Technicians press a server's riser cage home with a hand on its top plate, and they need to see where. Design the marker. It must stay put on galvanised steel in warm air and be flame retardant.

The place is tight. From a datum point on the plate, in mm:
- an opening lies below, from x −2.5 to 18, its upper edge at y −1.5;
- the plate's edge is at x 24.8 up to y 2, and at x 22.1 above that;
- vent holes begin at y 15.7, and to the left of x −2.2 already at y 10.5.

The server's lid closes 0.25 above the plate, so that is all the height there is. 50,000 a year.

The lid leaves 0.25 mm, so the marker is a thin film: flame-retardant polycarbonate with an adhesive back, cut with a steel-rule die. A moulded button would be too high.

The pad is 0.175 thick: 0.125 of polycarbonate on 0.05 of adhesive, which leaves 0.075 under the lid for tolerance. Polycarbonate of 0.25 would take up all of that height by itself, and some 0.05 of adhesive would come on top and lift the lid.

The outline uses the steel that is left between the opening, the vents and the plate's edge. The main field is 21.5 long and up to 11.6 high, starting 1.5 above the opening. A lobe 4.5 wide runs 7.5 down between the opening and the edge, so the marker wraps round the opening's corner. Where the plate's edge steps in, the film draws in by 1.5 as well, and does so just before the step: its slant runs from (23, 0.5) to (21.5, 2), which leaves 0.6 of steel beside it. With both ends 1 higher, the slant would hang 0.07 over the plate's inner corner, even though that corner is rounded by 0.5. The top slopes down on the left, away from the vents.

All outer corners are rounded by 1 to 3 mm, because sharp corners of a stuck film lift first.

The part in CadQuery (millimetres):

```python
"""Touch pad. Marks where the hand presses the cage."""

import cadquery as cq

FILM = 0.175  # 0.125 of polycarbonate on 0.05 of adhesive; the lid closes 0.25 above the plate

# rounded corners (u, v, radius)
corners = [
    (0, 0, 1),
    (18.5, 0, 1),
    (18.5, -7.5, 1),
    (23, -7.5, 1),
    (23, 0.5, 1),
    (21.5, 2, 1),
    (21.5, 7, 2),
    (12, 12, 3),
    (0, 6, 2),
]

pad = cq.Workplane("XY").polyline([c[:2] for c in corners]).close().extrude(FILM)
for u, v, radius in corners:
    pad = pad.edges(cq.selectors.NearestToPointSelector((u, v, FILM / 2))).fillet(radius)

result = pad
```
